The knob of an oven's stop valve sits outside the cabinet, the valve inside. A rod from the knob and the valve's spindle meet end to end, and need joining after the rod has been pushed in through the cabinet's wall.

Take the meeting point as datum. The spindle, 5.96 in diameter, comes from one side and the rod, 5.9, from the other. Each has a flat 2.5 from its axis over its last 12 mm, both facing down. The joint must pass on 0.3 N·m either way, and also push and pull, since the spindle screws 5 mm toward the knob as it opens.

With the valve shut, the valve's bonnet begins 16.5 mm away on the spindle's side; toward the knob 50 mm is free. It can be reached only from below, through a hatch. It stays dry and cool. One per oven, 1,200 a year.

A plain sleeve with a set screw for each shaft does this, and can be fitted in place. I turn it from brass C360 bar, which cuts cleanly and won't rust on to the steel shafts.

The length is 24 mm, 12 for each shaft, which matches the flats. It ends 4.5 mm from the bonnet with the valve shut, and opening only moves it away. The 6 mm bore slips over both shafts.

Two M4 holes lie 6 mm each side of the middle, in line, so both screws are reached from below and bear on the middle of a flat. On a flat the screw resists turning as well as push and pull. Its flat point, 2.5 mm wide, then bears on one edge: 0.3 N·m at 1.25 mm is 240 N.

The outside is 14 mm. That leaves a 4 mm wall, nearly six turns of thread for the screws. The edges have 0.5 mm chamfers, which help the rod find the bore blind.

CAD program (build123d, mm):

```python
"""Coupling. The shafts meet at the origin and lie along z; -y, here called FRONT, is down in the oven."""

from build123d import *

COUPLING_L = 24
COUPLING_D = 14
SHAFT_D = 6
EDGE = 0.5  # chamfer on turned pieces
MIN = (Align.CENTER, Align.CENTER, Align.MIN)
CUT = Mode.SUBTRACT
FRONT, BACK, LEFT, RIGHT, UP, DOWN = (0, -1, 0), (0, 1, 0), (-1, 0, 0), (1, 0, 0), (0, 0, 1), (0, 0, -1)


def facing(way, x, y, z, turn=0):
    """A place whose z axis looks that way; on a wall its y axis points up."""
    across = {FRONT: RIGHT, BACK: LEFT, LEFT: FRONT, RIGHT: BACK, UP: RIGHT, DOWN: RIGHT}[way]
    return Plane((x, y, z), across, way).location * Rot(0, 0, turn)


def pair(middle, pitch):
    return middle - pitch / 2, middle + pitch / 2


with BuildPart() as coupling:
    Cylinder(COUPLING_D / 2, COUPLING_L)
    Hole(SHAFT_D / 2)
    chamfer(coupling.edges().filter_by(GeomType.CIRCLE), EDGE)
    with Locations(*[facing(FRONT, 0, 0, z) for z in pair(0, COUPLING_L / 2)]):
        Cylinder(4 / 2, COUPLING_D, align=MIN, mode=CUT)  # M4

result = coupling.part
```
